- What it is: one long side wall of the box that hangs a 2.88 kg battery under a drone.
- Datum: middle of the wall's lower edge, mm. The tray's floor lies 1.5 below it; the tray's bend ends at the datum.
- Corner posts, 6 square, stand inside at x ±92 with M3 threads at heights 5.5 and 94.
- The tray's rim overlaps the outside up to height 10. Two brackets that carry the tray are screwed through rim and wall with M3 at x ±36, height 5.5.
- A stiffening band, 22 high, is screwed on outside at the upper post threads.
- The frame's deck is 119.5 above the datum.
- In a 20 g landing each lower screw pulls down with about 70 N.
- Splashes and dust; 120 a year.

This wall works as a deep, thin beam between the posts, so it can be very light. I rout it from 1 mm phenolic laminate, 192 x 105 mm, which needs no tooling and no finish against rain.

The check is short. A 70 N pull on an M3 screw in a 1 mm sheet bears with 70 / (3 x 1) = 23 MPa. Bending between bracket and post is 70 N x 56 mm over a 105 mm deep section, about 2 MPa.

The lower edge starts where the tray's bend ends, so the wall lies flat against the rim. The top stops 14.5 mm under the deck. Six 3.4 mm holes take the post and bracket screws, with enough play for the stack of wall, rim and post to line up. The outside also has a groove 1 mm wide and 0.3 deep, 51 mm from the middle.

The model, in FreeCAD:

```python
"""Battery side, drawn lying on its inner face: the brief's heights run along y, and z points out of the box."""

import FreeCAD as App
import Part
from FreeCAD import Vector

M3_CLEAR = 3.4
CRATE_X0, CRATE_X1, CRATE_W, CRATE_TOP, CRATE_WALL, BAND_H = -64, 128, 150, 150, 1, 22
TRAY_Z = 42
TRAY_T = 1.5
TRAY_BEND = 1.5
TRAY_SCREW_Z = 8.5
POST = 6
SEAM_X = 83
SEAM_W = 1
SEAM_DEEP = 0.3
TAB_X = (-4, 68)
CRATE_X, CRATE_L = (CRATE_X0 + CRATE_X1) / 2, CRATE_X1 - CRATE_X0
CRATE_Z = TRAY_Z + TRAY_T + TRAY_BEND
CRATE_H = CRATE_TOP - CRATE_Z
CRATE_POST = (CRATE_L / 2 - CRATE_WALL - POST / 2, CRATE_W / 2 - CRATE_WALL - POST / 2)
CRATE_SIDE_SCREWS = (TRAY_Z + TRAY_SCREW_Z - CRATE_Z, CRATE_H - BAND_H / 2)
SIDES = (-1, 1)
TAB_SCREWS = [(x - CRATE_X, CRATE_SIDE_SCREWS[0]) for x in TAB_X]
hand = 1

wall = Part.makeBox(CRATE_L, CRATE_H, CRATE_WALL, Vector(-CRATE_L / 2, 0, 0))
screws = [(s * CRATE_POST[0], z) for s in SIDES for z in CRATE_SIDE_SCREWS] + TAB_SCREWS
holes = [Part.makeCylinder(M3_CLEAR / 2, CRATE_WALL + 2, Vector(x, y, -1)) for x, y in screws]
seam = Part.makeBox(
    SEAM_W,
    CRATE_H + 2,
    SEAM_DEEP + 1,
    Vector(hand * (SEAM_X - CRATE_X) - SEAM_W / 2, -1, CRATE_WALL - SEAM_DEEP),
)
wall = wall.cut(holes + [seam])

result = wall
Part.show(result)
```
